- Driven arm between a servo and the gripper with which a robot places lattice cells. It alone takes the servo's torque.
- Datum: pivot axis along y; x toward the gripper's centre at 50.8 mm; z = 0 under the gripper's plate, whose top is at 1.6.
- Servo horn: y = -16.3 to -13.5, 6 mm radius at the pivot, 3.5 mm radius at its tip 16 mm out, 27 degrees above x. M3 screw at the pivot, M2 thread at the tip.
- Plate holes: screws at (40.5, -13.1), (19.3, -10.3) and (40.6, -31.5); 2.6 mm peg holes at (26, -13.1) and (40.5, -24.5).
- A lattice node fills the pivot's middle; keep 7 mm from the centre plane, and 8.5 mm within 4 mm of the pivot's axis, where the cells' screw heads stand out to 8.0.
- Torque: 1.9 N m in use, 2.9 at stall. Swing: 104 degrees.
- Six a year.

The horn lies 1.7 mm deep in a pocket on the outer side, so its shape helps the screws to pass the torque. That leaves 2.5 mm of the 4.2 mm web. Near the tip screw the arm is about 11 mm high, and 2.5 mm alone would see some 38 MPa in use and 58 at stall, over the 48 MPa or so of sintered nylon.

A 2.5 mm rib on the inner side doubles the section there and halves those figures. I still expect a peak of about 39 MPa at the pocket's edge at stall, to be tested. The rib starts 4 mm from the pivot and stays 8.5 mm from the centre plane, off the node. It has a 4.2 mm counterbore for the tip screw.

The piece is sintered in PA12 with the web lying flat. Two pegs place it on the plate and three screws from below hold it.

The model, in FreeCAD:

```python
"""Horn arm."""

import math
import FreeCAD as App
import Part
from FreeCAD import Vector

PITCH = 101.6
NODE = PITCH / 2  # from a face's centre to its corners
PILOT_20 = 1.6
PILOT_22 = 1.75
CLEAR_20 = 2.2
CLEAR_30 = 3.3
PEG_D = 2.5
PEG_H = 1.4
LEAD_IN = 0.4
HORN_TOP = 43.5
HORN_R = 6
HORN_TIP_R = 3.5
HORN_HOLE = 16
PLATE_T = 1.6
TAB_BOSS_D = 5.5
TAB_BOSS_TOP = 6.3
RIDGE_SCREWS = [(29.5, -15), (29.5, 15)]
SERVO_Y = 18  # of a servo in the robot's legs, and used here only for HORN_SUNK; this arm's servo stands at ARM_SERVO_Y, with its output to +y
FORK_IN = 23.8
HORN_SUNK = HORN_TOP - SERVO_Y - FORK_IN  # how deep a horn lies in what it drives
ARM_SERVO_Y = -57
ARM_WEB_OUT = -(ARM_SERVO_Y + HORN_TOP) + HORN_SUNK
ARM_WEB_T, ARM_HUB_R, ARM_BACK, ARM_HORN_ANGLE, ARM_POCKET_OPEN = 4.2, 5, 8.8, 27, 13
ARM_RIB_T, ARM_RIB_FROM, ARM_HEAD_ROOM = 2.5, 4, 4.2  # the rib inside the horn arm's web, and its counterbore for the horn screw
ARM_TIE_X, ARM_TIE_Y = 40.5, ARM_WEB_OUT - ARM_WEB_T / 2  # the screw at each web's end
ARM_PEGS = [(26, ARM_TIE_Y), (ARM_TIE_X, 24.5)]


def polar(r, degrees):
    return r * math.cos(math.radians(degrees)), r * math.sin(math.radians(degrees))


def turned(points, degrees):
    c, s = polar(1, degrees)
    return [(x * c - y * s, x * s + y * c) for x, y in points]


def outline(points):
    """A polygon through its (x, z) corners."""
    return Part.Face(Part.makePolygon([Vector(x, 0, z) for x, z in points + points[:1]]))


def span(x0, x1, z0, z1):
    """A rectangle between its limits."""
    return outline([(x0, z0), (x1, z0), (x1, z1), (x0, z1)])


def lobe(r0, r1, length):
    """Two circles, the second at length along x, with their common tangents."""
    a = math.degrees(math.acos((r0 - r1) / length))
    (x0, z0), (x1, z1) = polar(r0, a), polar(r1, a)
    top0, low0 = Vector(x0, 0, z0), Vector(x0, 0, -z0)
    top1, low1 = Vector(length + x1, 0, z1), Vector(length + x1, 0, -z1)
    return Part.Face(Part.Wire([
        Part.Arc(top0, Vector(-r0, 0, 0), low0).toShape(),
        Part.LineSegment(low0, low1).toShape(),
        Part.Arc(low1, Vector(length + r1, 0, 0), top1).toShape(),
        Part.LineSegment(top1, top0).toShape(),
    ]))


def along_horn(shape):
    """Turned about the joint's axis, from x to the horn's direction."""
    return shape.rotated(Vector(0, 0, 0), Vector(0, -1, 0), ARM_HORN_ANGLE)


def prism(face, y0, y1):
    """A profile in the XZ plane, extruded from y0 to y1."""
    return face.translated(Vector(0, y0, 0)).extrude(Vector(0, y1 - y0, 0))


def peg(x, y, z):
    """A locating peg down from z, with a chamfered tip."""
    down = Vector(0, 0, -1)
    straight = PEG_H - LEAD_IN
    shank = Part.makeCylinder(PEG_D / 2, straight, Vector(x, y, z), down)
    tip = Part.makeCone(PEG_D / 2, PEG_D / 2 - LEAD_IN, LEAD_IN, Vector(x, y, z - straight), down)
    return shank.fuse(tip)


def grip_arm(side, ribbed=False):
    """The web from the placement axis to the gripper's plate; two pegs place it, and three screws hold it: one at its end, and two that also hold a ridge under the plate."""
    inner, outer = sorted((NODE + x, side * abs(y)) for x, y in turned(RIDGE_SCREWS, 135))
    boss, (tip_x, tip_z) = TAB_BOSS_D / 2 + 0.3, polar(HORN_HOLE, ARM_HORN_ANGLE)

    def web(y0, y1):
        hub = prism(along_horn(lobe(ARM_HUB_R, HORN_TIP_R + 2, HORN_HOLE)), y0, y1)
        hub = hub.cut(prism(span(ARM_HUB_R + 4, NODE, -ARM_HUB_R, PLATE_T), y0, y1))
        beam = outline([(HORN_HOLE / 2, PLATE_T), (outer[0] + boss, PLATE_T), (outer[0] + boss, ARM_BACK), (tip_x + 1, tip_z + HORN_TIP_R + 1.8), (HORN_HOLE / 2, tip_z)])
        return hub.fuse(prism(beam, y0, y1)).removeSplitter()

    web_out, web_in = side * ARM_WEB_OUT, side * (ARM_WEB_OUT - ARM_WEB_T)
    arm = web(web_out, web_in)
    if ribbed:
        rib_in = web_in - side * ARM_RIB_T
        rib = web(web_in, rib_in).common(prism(span(ARM_RIB_FROM, NODE, PLATE_T, NODE), web_in, rib_in))
        arm = arm.fuse(rib).removeSplitter()

    boss_h = TAB_BOSS_TOP - PLATE_T
    bosses = [Part.makeBox(2 * boss, abs(outer[1] - web_out), boss_h, Vector(outer[0] - boss, min(outer[1], web_out), PLATE_T))]
    bosses += [Part.makeCylinder(boss, boss_h, Vector(x, y, PLATE_T)) for x, y in (inner, outer)]
    arm = arm.multiFuse(bosses).removeSplitter()

    tie = Part.makeCylinder(TAB_BOSS_D / 2, ARM_BACK - PLATE_T, Vector(ARM_TIE_X, side * ARM_TIE_Y, PLATE_T))
    pegs = [peg(x, side * y, PLATE_T) for x, y in ARM_PEGS]
    arm = arm.multiFuse([tie] + pegs).removeSplitter()

    arm = arm.cut(Part.makeCylinder(PILOT_22 / 2, NODE, Vector(ARM_TIE_X, side * ARM_TIE_Y, 0)))
    for x, y in (inner, outer):
        arm = arm.cut(Part.makeCylinder(PILOT_20 / 2, boss_h + 0.5, Vector(x, y, PLATE_T)))
    return arm


# It alone takes the servo's torque when a cell is peeled off its magnets. The rib carries that past the horn's pocket, and keeps off the lattice's node.
arm = grip_arm(-1, ribbed=True)
for pocket in (
    lobe(HORN_R + 0.15, HORN_TIP_R + 0.15, HORN_HOLE),
    span(-HORN_R, ARM_POCKET_OPEN, -2 * HORN_R, 2 * HORN_R),
):
    arm = arm.cut(prism(along_horn(pocket), -ARM_WEB_OUT, HORN_SUNK - ARM_WEB_OUT))

tip_x, tip_z = polar(HORN_HOLE, ARM_HORN_ANGLE)
inward = Vector(0, 1, 0)
arm = arm.cut(Part.makeCylinder(CLEAR_30 / 2, ARM_WEB_T, Vector(0, -ARM_WEB_OUT, 0), inward))
arm = arm.cut(Part.makeCylinder(CLEAR_20 / 2, ARM_WEB_T, Vector(tip_x, -ARM_WEB_OUT, tip_z), inward))
arm = arm.cut(Part.makeCylinder(ARM_HEAD_ROOM / 2, ARM_RIB_T, Vector(tip_x, ARM_WEB_T - ARM_WEB_OUT, tip_z), inward))

result = arm.removeSplitter()
Part.show(result)
```
